A 5.3 kg drone rests in this seat on its catapult trolley until it flies out forward; the seat must fit the curved belly, which at the middle hangs about 40 mm below the wing's chord plane near the seat's front and 24 mm near its rear support. Measured forward from the faces at the tail where the trolley pushes, two supports to be glued underneath stand at 121 and 231 mm, each 168 mm wide, and the drone's landing skids begin at 321 mm; two pushing fins, 131 mm over their outer faces, rise behind those faces, and a propeller blade that hangs down needs a gap at least 50 mm wide to 100 mm ahead of them. The set stands in full sun, and 100 seats are needed a year.

The seat carries only the drone's 52 N, because the fins take the push. What matters is the fit, so I form ASA sheet over a cast of the belly and rout the outline. ASA stands up to sun, and one simple tool suits 100 a year. The finished wall is 1.83 mm.

The seat is 224 mm wide, which reaches past the 168 mm supports and keeps the drone from rolling. Its front edge lies 311 mm ahead of the pushing faces, 10 mm short of the skids.

At the rear a notch 135 mm wide clears the fins by 2 mm a side. A slot 60 mm wide runs on from it to 106 mm ahead of the faces, for a hanging blade. Two tongues, 44.5 mm wide, remain beside the notch. Two 4 mm holes near the front hold the sheet down while it is trimmed.

The model, in FreeCAD:

```python
"""Seat, in the drone's own frame: y runs forward, the faces where the trolley pushes stand at y = 74, and z = 0 is the wing's chord plane."""

import math
import FreeCAD as App
import Part
from FreeCAD import Vector

BELLY_SKIN = 0.77
NOSE_LEAN = 0.02  # draft at the leading edge
BODY_ROWS = [(0, 670, 10, 75, 41), (25, 659, 10, 72, 40), (50, 633, 11, 63, 37), (75, 602, 13, 53, 34), (100, 568, 17, 46, 30), (150, 510, 28, 35, 24), (200, 469, 36, 28, 21), (225, 454, 38, 26, 20), (250, 440, 39, 24, 19)]
NOTCH_Y = 76
TRIM_R = 3.5  # inside corners that the router leaves
PUSHER_X = 65.5
SEAT_HALF, SEAT_Y, SEAT_T, SEAT_R = 112, (25, 385), 1.83, 14
CHANNEL_HALF, CHANNEL_Y = 30, 180  # a hanging blade passes through this slot in the seat
SEAT_HOLES, SEAT_HOLE = [(-7, 378), (7, 378)], 4  # it is screwed down through them to be trimmed
DEPTH = 60  # reaches below the whole seat


def rounded(corners):
    """A flat outline through square corners (x, y, radius)."""
    points = [Vector(x, y, 0) for x, y, radius in corners]
    arcs = []
    for i, corner in enumerate(points):
        radius = corners[i][2]
        before = (points[i - 1] - corner).normalize()
        after = (points[(i + 1) % len(points)] - corner).normalize()
        middle = corner + (before + after) * (radius * (1 - math.sqrt(0.5)))
        arcs.append((corner + before * radius, middle, corner + after * radius))
    edges = []
    for i, arc in enumerate(arcs):
        edges.append(Part.LineSegment(arcs[i - 1][2], arc[0]).toShape())
        edges.append(Part.Arc(*arc).toShape())
    return Part.Face(Part.Wire(edges))


def grown(limits, by):
    return limits[0] - by, limits[1] + by


def blend(rows, x):
    """The row at station x, on curves that pass through the rows and never overshoot them."""
    rates = [[(v - u) / (b[0] - a[0]) for u, v in zip(a, b)] for a, b in zip(rows, rows[1:])]
    slopes = [rates[0], *([2 * p * q / (p + q) if p * q > 0 else 0 for p, q in zip(a, b)] for a, b in zip(rates, rates[1:])), rates[-1]]
    k = min(max(sum(row[0] <= x for row in rows), 1), len(rows) - 1) - 1
    h = rows[k + 1][0] - rows[k][0]
    t = (x - rows[k][0]) / h
    return [(1 + 2 * t) * (1 - t) ** 2 * a + t * (1 - t) ** 2 * h * p + t * t * (3 - 2 * t) * b + t * t * (t - 1) * h * q for a, b, p, q in zip(rows[k], rows[k + 1], slopes[k], slopes[k + 1])][1:]


def foil(row, u):
    """A point (y, z) on the lower side of a four-digit wing section; u runs from 0 at the nose to 1 at the tail."""
    nose, tail, _, down = row
    fullness = 2.969 * u - 1.26 * u**2 - 3.516 * u**4 + 2.843 * u**6 - 1.036 * u**8
    return nose - (nose - tail) * (u * u + NOSE_LEAN * u) / (1 + NOSE_LEAN), -down * fullness


def body_row(x):
    return blend([(-BODY_ROWS[1][0], *BODY_ROWS[1][1:]), *BODY_ROWS], abs(x))


def body_point(x, u):
    y, z = foil(body_row(x), u)
    return Vector(x, y, z)


def normal(x, u):
    along = body_point(x, u + 0.001) - body_point(x, u - 0.001)
    across = body_point(x + 0.5, u) - body_point(x - 0.5, u)
    return across.cross(along).normalize()


def share(x, y):
    nose, tail = body_point(x, 0).y, body_point(x, 1).y
    return math.sqrt(NOSE_LEAN**2 / 4 + max(nose - y, 0) / (nose - tail) * (1 + NOSE_LEAN)) - NOSE_LEAN / 2


def height(x, y, out=0):
    """The level of the skin's inside over (x, y), or of a face that lies further out."""
    u = share(x, y)
    return body_point(x, u).z + out / normal(x, u).z


def between(first, second):
    """A closed section between two curves, each given by its points."""
    curves = []
    for points in (first, second):
        curve = Part.BSplineCurve()
        curve.interpolate(Points=points, Parameters=[float(k) for k in range(len(points))])
        curves.append(curve.toShape())
    return Part.Wire([
        curves[0],
        Part.LineSegment(first[-1], second[-1]).toShape(),
        curves[1],
        Part.LineSegment(second[0], first[0]).toShape(),
    ])


def layer(xs, ys, out, other):
    """A patch that follows the skin, between two offsets from its inside."""
    def line(x, offset):
        levels = [ys[0] + (ys[1] - ys[0]) * k / 10 for k in range(11)]
        return [Vector(x, y, height(x, y, offset)) for y in levels]

    count = math.ceil((xs[1] - xs[0]) / 16)
    stations = [xs[0] + (xs[1] - xs[0]) * k / count for k in range(count + 1)]
    return Part.makeLoft([between(line(x, out), line(x, other)) for x in stations], True, False, False, 8)


SEAT_OUT = BELLY_SKIN + 0.03  # the seat's face, from the belly's inside


def seat_outline():
    (rear, front), half, gap = SEAT_Y, SEAT_HALF, PUSHER_X + 2
    right = [(half, front, 2 * SEAT_R), (half, rear, 5), (gap, rear, 5), (gap, NOTCH_Y + 2, TRIM_R), (CHANNEL_HALF, NOTCH_Y + 2, 5), (CHANNEL_HALF, CHANNEL_Y, 8)]
    return rounded([*right, *((-x, y, r) for x, y, r in right[::-1])])


seat = seat_outline().extrude(Vector(0, 0, -DEPTH))
seat = seat.common(layer(grown((0, 0), SEAT_HALF + 10), grown(SEAT_Y, 6), SEAT_OUT, SEAT_OUT + SEAT_T))
for x, y in SEAT_HOLES:
    seat = seat.cut(Part.makeCylinder(SEAT_HOLE / 2, DEPTH, Vector(x, y, -DEPTH)))

result = seat
Part.show(result)
```
